The inner end of a trailer's hub-motor axle has to be held in a hollow steel upright. Design what goes between them.

Use the axle's line as z, with z = 0 on the upright's outboard face. The upright is a tube, 30 mm deep along z and 40 wide, with 2.5 mm walls; we'll drill it to suit you, and you may weld. The axle ends in a spigot of 20 mm diameter, 8 long, whose tip lies at z -3; behind it the axle is 25 thick. An M12 x 50 screw comes from the inboard side into the axle's end, which is tapped 26 deep. The brake disc's screw heads turn at z 6, from a radius of 17 outward.

At 2 g the wheel brings 1.8 kN, and a second support outboard leaves you 0.8 kN of it. The motor's torque goes elsewhere. Road salt. 60 a year.

An M12 screw tightened across a hollow tube would crush it. So a solid sleeve goes right through, welded to both walls, and takes the clamping itself. It is turned from S235, which welds readily to the upright and is powder-coated with it. The bore is masked first, and round it the clamped faces, 26 mm across at the front for the axle's 25 mm shoulder and 19 at the back for the screw's 18 mm head: 0.07 mm of powder a side would close the 20 mm seat to 19.86 and keep the spigot out, and on the clamped faces it would creep and slacken the screw. The powder guards the rest of both ends. A thin film of grease keeps the salt off the bare steel; what squeezes out is wiped away, as the brake disc turns close by.

The body is 24.8 mm in diameter and stands 4 mm out at the back, which leaves an edge for the weld. At the front, a head 33 wide and 5 thick stops against the tube's face and sets the depth. Its radius of 16.5 keeps it inside the turning screw heads.

A 20 mm seat, 8 deep, takes the spigot. There 0.8 kN presses with 800 / (20 x 8) = 5 MPa. The rest of the bore is 13 mm, clear of the screw. From the sleeve's back to the spigot's tip is 31 mm, so 19 mm of the screw's thread engages.

The model, in build123d:

```python
"""Axle sleeve."""

from functools import cache
from build123d import *

UPRIGHT = (30, 40)
SLEEVE_D, SLEEVE_HEAD, AXLE_SPIGOT = 24.8, 33, 20


def turn_profile(points, mode=Mode.ADD):
    """Revolves an outline of (radius, z) about z, in the piece being built."""
    revolve(Face(Wire.make_polygon([(r, 0, z) for r, z in points])), Axis.Z, mode=mode)


@cache
def make_axle_sleeve():
    """Welded through the upright; its head, above z = 0, takes the motor's spigot."""
    r, head, back = SLEEVE_D / 2, SLEEVE_HEAD / 2, -UPRIGHT[0] - 4
    with BuildPart() as sleeve:
        turn_profile([(6.5, back), (r - 1, back), (r, back + 1), (r, 0), (head, 0), (head, 5), (AXLE_SPIGOT / 2 + 0.5, 5), (AXLE_SPIGOT / 2, 4.5), (AXLE_SPIGOT / 2, -3), (6.5, -3)])
    return sleeve.part


result = make_axle_sleeve()
```
